Needed: the knob in the middle of a fruit press's plate. The screw pushes on it through a plastic pad; the plate has to stand still while the screw turns, and to tilt 5° on uneven pulp.

Datum: the plate's top face, on its axis. The plate is stainless, 184 mm across and 5 mm thick, and can be welded.
- Pad: a hollow ball seat of 20 mm radius, centred at +1.3 mm, with an 11 mm hole in its middle. Below the seat its skirt has a 26.7 mm bore, down to +13.2 mm. The tilt must end on this skirt.
- Steel bell round the pad: 35 mm outside, mouth at +8 mm. Don't touch it.
- Clip that lifts the plate: two 2.5 mm wires, 18.5 mm apart inside, centred at +11.25 mm.

Thrust 4.5 kN, 11 kN at worst. It sits in juice and is washed by hand. 10,000 a year.

The head is a ball cap of 20 mm radius, matching the seat, so it turns and tilts under load. It is 24 mm across at the cap's edge, before rounding. Tilted 5°, that edge reaches 12 cos 5° + 16 sin 5° = 13.35 mm from the axis, exactly the skirt's radius. The rim below is tapered 5°, so it then lies flat on the plastic instead of cutting in with an edge.

The neck is 16 mm, which leaves 1.25 mm to each wire. The head's underside is 1.4 mm above them, enough to stay clear when tilted. The neck carries 22 MPa at 4.5 kN.

A flange, 54 mm across and 6 mm thick, stiffens the middle of the plate and gives a long weld. It ends 2 mm below the bell, and at 5° about 0.5 mm remains.

The hub is solid, so it holds no juice, and is turned from 304 bar and polished.

The model, in CadQuery:

```python
"""Hub. A solid knob with a ball head, which holds no juice; the clip's legs pass under the head."""

from math import radians, sqrt, tan
import cadquery as cq

STOP_TOP = 247
SOCKET_L = 10
ROOF_T = 4
BELL_DEPTH = 14.5
BELL_GAP = 2
BALL_R, BALL_GAP = 20, 1.2
ROCK = 5
HEAD_D, HEAD_FLAT, HEAD_RIM, HUB_D, HUB_FLANGE_D, HUB_FLANGE_T = 24, 8, 3.4, 16, 54, 6
RIM_UPPER_R = 1
RIM_LOWER_R = 0.5
CHAMFER = 0.5
TIP_Z = STOP_TOP - SOCKET_L
ROOF_Z = TIP_Z - ROOF_T
BELL_Z = ROOF_Z - BELL_DEPTH
BALL_Z = ROOF_Z - BALL_GAP - BALL_R
HUB_Z = BELL_Z - BELL_GAP - HUB_FLANGE_T
HEAD_MID_D = (HEAD_FLAT + HEAD_D) / 2
HEAD_TOP, HEAD_MID, HEAD_EDGE = [
    BALL_Z + sqrt(BALL_R**2 - d**2 / 4) for d in (HEAD_FLAT, HEAD_MID_D, HEAD_D)
]  # of the hub's head


def head():
    """The hub's head: a ball cap, and a rounded rim that is tapered to lie flat on the pad's skirt."""
    top, mid, edge = HEAD_TOP - HUB_Z, HEAD_MID - HUB_Z, HEAD_EDGE - HUB_Z
    foot = HEAD_D / 2 + HEAD_RIM * tan(radians(ROCK))
    return (
        cq.Workplane("XZ")
        .moveTo(0, top)
        .lineTo(HEAD_FLAT / 2, top)
        .threePointArc((HEAD_MID_D / 2, mid), (HEAD_D / 2, edge))
        .lineTo(foot, edge - HEAD_RIM)
        .lineTo(0, edge - HEAD_RIM)
        .close()
        .revolve(360, (0, 0, 0), (0, 1, 0))
        .edges(cq.selectors.NearestToPointSelector((0, 0, edge)))
        .fillet(RIM_UPPER_R)
        .faces("<Z")
        .edges()
        .fillet(RIM_LOWER_R)
    )


flange = (
    cq.Workplane("XY")
    .circle(HUB_FLANGE_D / 2)
    .extrude(HUB_FLANGE_T)
    .faces(">Z")
    .edges()
    .chamfer(CHAMFER)
)
neck = cq.Workplane("XY").circle(HUB_D / 2).extrude(HEAD_EDGE - HUB_Z)

result = flange.union(neck).union(head())
```
